A grader's front wheel steers on a 49.98 mm hardened pin held at each end in a jaw. Each jaw needs a bearing between its 58 mm H7 bore and the pin, 1,200 a year in all.

The jaw is 76 mm deep, measured from the face toward the wheel spindle, and a cap fills the last 10 mm of its bore. The spindle stands about 4.2 mm from that face. At least 1 mm of this gap goes to a hardened washer with shims, 50.5 to 83 mm in diameter. The upper bearing passes the wheel's load to the jaw: 34 kN along the pin and 30 kN across it with the wheel upright, and perhaps 60 kN across it at full lean, with slow turning of 50° one way and 41° the other.

Grease arrives through the jaw's side, 38 mm from the face. Mud and dust are constant, so a 5 mm rubber ring will be stretched round the bearing next to the spindle. Field workshops must be able to renew it.

One flanged bush can take both loads. Phosphor bronze suits slow, greased turning on a hard pin, and it is turned and pressed in with 0.09 mm of interference. The bore is turned to 50.13 mm, because it closes by about 0.07 mm in the jaw and should then leave 0.08 mm of play.

The 62 mm length bears 30,000 / (50 x 62) = 9.7 MPa with the wheel upright, perhaps 19 MPa at full lean, and stops short of the cap. The flange is 3 mm thick and 84 mm across. It carries 34 kN at about 10 MPa, and the rubber ring sits round its rim.

A groove round the outside, 38 mm from the face, collects the grease wherever the bush is turned when pressed in. A 4 mm hole leads it to a groove in the bore. Two shallow flutes take it on to the flange, and a groove across the flange lets it out under the ring, pushing dirt outward.

The part in FreeCAD (millimetres):

```python
"""Kingpin bush."""

import FreeCAD as App
import Part
from FreeCAD import Vector

RUN = 0.08
PRESS = 0.09
CLOSE = 0.07  # a bush's bore is turned so much larger, and closes by as much as it is pressed in
SIDES = (-1, 1)
THRUST_D = 84
THRUST_T = 3
JAW_H = 76
PIN, BUSH, LENGTH, FEED = 49.98, 58, 62, JAW_H / 2  # the kingpin is a push fit in its spindle
GREASE_D, GROOVE_W, BORE_GROOVE_W, GROOVE_DEEP, FLUTE_D, FLUTE_DEEP, FACE_GROOVE_D = 4, 6, 3, 1, 12.7, 0.7, 7.938  # grease ways

bore = PIN + RUN + CLOSE
flute_x = bore / 2 + FLUTE_DEEP - FLUTE_D / 2


def flanged_bush():
    """Grease runs round the bore, along two flutes, across the flange and out under the dust ring."""
    outer_r = (BUSH + PRESS) / 2
    flange = Part.makeCylinder(THRUST_D / 2, THRUST_T, Vector(0, 0, -THRUST_T))
    barrel = Part.makeCylinder(outer_r, LENGTH - 1)
    lead_in = Part.makeCone(outer_r, outer_r - 1, 1, Vector(0, 0, LENGTH - 1))
    bush = flange.fuse(barrel).fuse(lead_in)

    bush = bush.cut(Part.makeCylinder(bore / 2, THRUST_T + LENGTH, Vector(0, 0, -THRUST_T)))
    bush = bush.cut(Part.makeCone(bore / 2 + 0.5, bore / 2, 0.5, Vector(0, 0, -THRUST_T)))
    bush = bush.cut(Part.makeCone(bore / 2, bore / 2 + 0.5, 0.5, Vector(0, 0, LENGTH - 0.5)))

    bore_groove = Part.makeCylinder(
        bore / 2 + GROOVE_DEEP, BORE_GROOVE_W, Vector(0, 0, FEED - BORE_GROOVE_W / 2)
    )
    bush = bush.cut(bore_groove)
    for s in SIDES:
        flute = Part.makeCylinder(FLUTE_D / 2, THRUST_T + FEED, Vector(s * flute_x, 0, -THRUST_T))
        bush = bush.cut(flute)
    face_groove = Part.makeCylinder(
        FACE_GROOVE_D / 2,
        2 * THRUST_D,
        Vector(-THRUST_D, 0, GROOVE_DEEP - THRUST_T - FACE_GROOVE_D / 2),
        Vector(1, 0, 0),
    )
    return bush.cut(face_groove)


plain = flanged_bush()

groove_base = Vector(0, 0, FEED - GROOVE_W / 2)
groove = Part.makeCylinder(BUSH / 2 + GROOVE_DEEP, GROOVE_W, groove_base).cut(
    Part.makeCylinder(BUSH / 2 - GROOVE_DEEP, GROOVE_W, groove_base)
)
grease_hole = Part.makeCylinder(GREASE_D / 2, BUSH / 2, Vector(0, 0, FEED), Vector(0, 1, 0))

result = plain.cut(groove).cut(grease_hole).removeSplitter()
Part.show(result)
```
